The black ABS guard at the end of a linear axis gets a separate front in a second colour; 200 a year, indoors. Measured from the guard's rail-side edge at mid-height, its flat front runs 64 mm outward and is 65 mm high with 2.5 mm corners, and a tab 12 mm long and 20 mm high points the other way. Two 3.3 mm holes go through the guard's 2 mm floor, one 10 mm out and 22.5 mm down, the other 54 mm out and 22.5 mm up; seen from the front, outward is to the left. An M5 button-head screw clamps the tab 6 mm from the edge. A hand may push on the front with 100 N, which the guard's floor carries.

The floor behind it takes the push, so this part only has to cover it: 1 mm of orange ABS with the guard's own outline, glued on all over. The same plastic on both sides suits one glue.

Glue lets a flat sheet slide before it sets. Two 3 mm pegs enter the guard's holes with 0.15 mm all round and hold the outlines together. They are 1.75 mm high, so they end 0.25 mm short of the floor's far side, and their tips are chamfered.

It is printed front down, with the pegs upward, so the visible side takes the smooth surface of the bed and nothing needs support. The tab has a 5.5 mm hole for the screw.

The model, in CadQuery:

```python
"""Motor cover face."""

import cadquery as cq

M5_CLEAR = 5.5
LEAD_IN = 0.3
MOTOR_COVER = (64, 65)
COVER_R = 2.5
FACE_T = 1
PEG_D = 3
PEG_H = 1.75
PEG_INSET = 10
TAB_L = 12
TAB_H = 20
TAB_R = 2.5
TAB_HOLE_X = 6


def cover_front(length, height):
    """With the tab that is screwed to the rail; x = 0 is the rail's end."""
    tab = (
        cq.Workplane("XY")
        .box(TAB_L, TAB_H, FACE_T, centered=(False, True, False))
        .translate((-TAB_L, 0, 0))
        .edges("|Z and <X")
        .fillet(TAB_R)
    )
    return (
        cq.Workplane("XY")
        .box(length, height, FACE_T, centered=(False, True, False))
        .edges("|Z")
        .fillet(COVER_R)
        .union(tab)
        .moveTo(-TAB_HOLE_X, 0)
        .circle(M5_CLEAR / 2)
        .cutThruAll()
    )


def cover_pegs(length, height):
    return [(PEG_INSET, PEG_INSET - height / 2), (length - PEG_INSET, height / 2 - PEG_INSET)]


def cover_face(length, height):
    pegs = (
        cq.Workplane("XY")
        .workplane(offset=FACE_T)
        .pushPoints(cover_pegs(length, height))
        .circle(PEG_D / 2)
        .extrude(PEG_H)
    )
    return cover_front(length, height).union(pegs).faces(">Z").edges().chamfer(LEAD_IN)


result = cover_face(*MOTOR_COVER)
```
